An air shower's side case is a welded frame 1980 mm high. This part is one of its end walls; 600 are needed a year. Heights count from the case's foot, and distances inward from the wall's outer face.

- The outer skin and the frame's booth face are 295.6 apart. The skin is welded on; booth panels press on foam tape 18 wide.
- Decks are welded in at 0, 516, 1605 and 1979. A door column's two returns, 25 wide, are welded flat to the outer face.
- M5 panel screws sit 20 inward, at 21, 530, 552, 756, 959, 1163, 1366, 1570, 1592 and 1959.
- With its screws out, each of three panels (20 kg at most) hangs here by one end of a rib. The rib ends 44 inward and hooks over something at 455, 1540 and 1860.
- Lifting the booth pulls 1250 N through the wall.
- Indoor air, wiped with alcohol nearby.

Everything this wall meets is flat, so one folded sheet can serve as wall, weld flange and panel frame. I cut it by laser from 1.21 mm stainless 304 and fold it twice. Toward the skin a flange of 25 gives room for spot welds. Toward the booth the lip is 40 wide, so the tape, centred on the screws, lies wholly on it.

The lip has ten holes of 7 for M5 rivet nuts, as 1.21 sheet is too thin to tap. Three tabs grow out of the lip in the same blank, 25 long and 30 high, with their tops at the three hanging heights. They reach 65 inward and so overlap the rib's end by 21. Half a panel is 100 N; at the tab's tip it bends the root by 100 x 25 / 181 mm3 = 14 MPa. The lifting pull, over about 430 mm2 of section, gives 3 MPa.

CAD program (CadQuery, mm):

```python
"""Bulkhead."""

import cadquery as cq

SKIN = 1.21
TAPE_SET = 2
RIVET_NUT_D = 7
DEPTH = 1500
HEIGHT = 2100
BASE_H, ROOF_H, CASE_W, POST = 40, 80, 300, 100
CEILING = HEIGHT - ROOF_H
CASE_H = CEILING - BASE_H
BAY_Y = DEPTH / 2 - POST
EDGE_R = 2.5
CUT_OUT_R = 5
LIP_X = SKIN + TAPE_SET
SKIN_X = CASE_W - SKIN
FRAME_W = SKIN_X - LIP_X
LIP = 40
FLANGE = 25
PANEL_FOOT, LOW_SEAM, HIGH_SEAM, PANEL_HEAD = BASE_H + 10, 581, 1621, CEILING - 10
SCREW_EDGE, SCREW_Y = 11, BAY_Y - LIP / 2
RETURN_BAY, NOZZLE_BAY, UPPER_BAY = (PANEL_FOOT, LOW_SEAM, 4, 0), (LOW_SEAM, HIGH_SEAM, 8, 4), (HIGH_SEAM, PANEL_HEAD, 5, 0)
HANGER_ZS, HANGER_L, HANGER_H = (495, 1580, 1900), 25, 30  # tabs on the bulkheads that the panels hang on


def panel_screws(bay):
    """y and z of the screws round a wall panel."""
    low, high, in_row, between = bay[0] + SCREW_EDGE, bay[1] - SCREW_EDGE, *bay[2:]
    rows = [(2 * SCREW_Y * k / (in_row - 1) - SCREW_Y, z) for z in (low, high) for k in range(in_row)]
    return rows + [(y, low + (high - low) * (k + 1) / (between + 1)) for y in (-SCREW_Y, SCREW_Y) for k in range(between)]


WALL_SCREWS = panel_screws(RETURN_BAY) + panel_screws(NOZZLE_BAY) + panel_screws(UPPER_BAY)

half = FRAME_W / 2
bend = EDGE_R + SKIN
bulkhead = (
    cq.Workplane("XY")
    .moveTo(half, -FLANGE)
    .lineTo(half, -bend)
    .tangentArcPoint((half - bend, 0), relative=False)
    .lineTo(-half + bend, 0)
    .tangentArcPoint((-half, -bend), relative=False)
    .lineTo(-half, -LIP)
    .lineTo(-half + SKIN, -LIP)
    .lineTo(-half + SKIN, -bend)
    .tangentArcPoint((-half + bend, -SKIN), relative=False)
    .lineTo(half - bend, -SKIN)
    .tangentArcPoint((half - SKIN, -bend), relative=False)
    .lineTo(half - SKIN, -FLANGE)
    .close()
    .extrude(CASE_H)
)

screw_holes = (
    cq.Workplane("YZ", origin=(-half, 0, 0))
    .pushPoints([(y - BAY_Y, z - BASE_H) for y, z in WALL_SCREWS if y == SCREW_Y])
    .circle(RIVET_NUT_D / 2)
    .extrude(5, both=True)
)
bulkhead = bulkhead.cut(screw_holes)

for z in HANGER_ZS:
    hanger = (
        cq.Workplane("YZ", origin=(-half, (CUT_OUT_R - HANGER_L) / 2 - LIP, z - HANGER_H / 2 - BASE_H))
        .rect(HANGER_L + CUT_OUT_R, HANGER_H)
        .extrude(SKIN)
        .edges("|X")
        .fillet(2)
    )
    bulkhead = bulkhead.union(hanger)

result = bulkhead
```
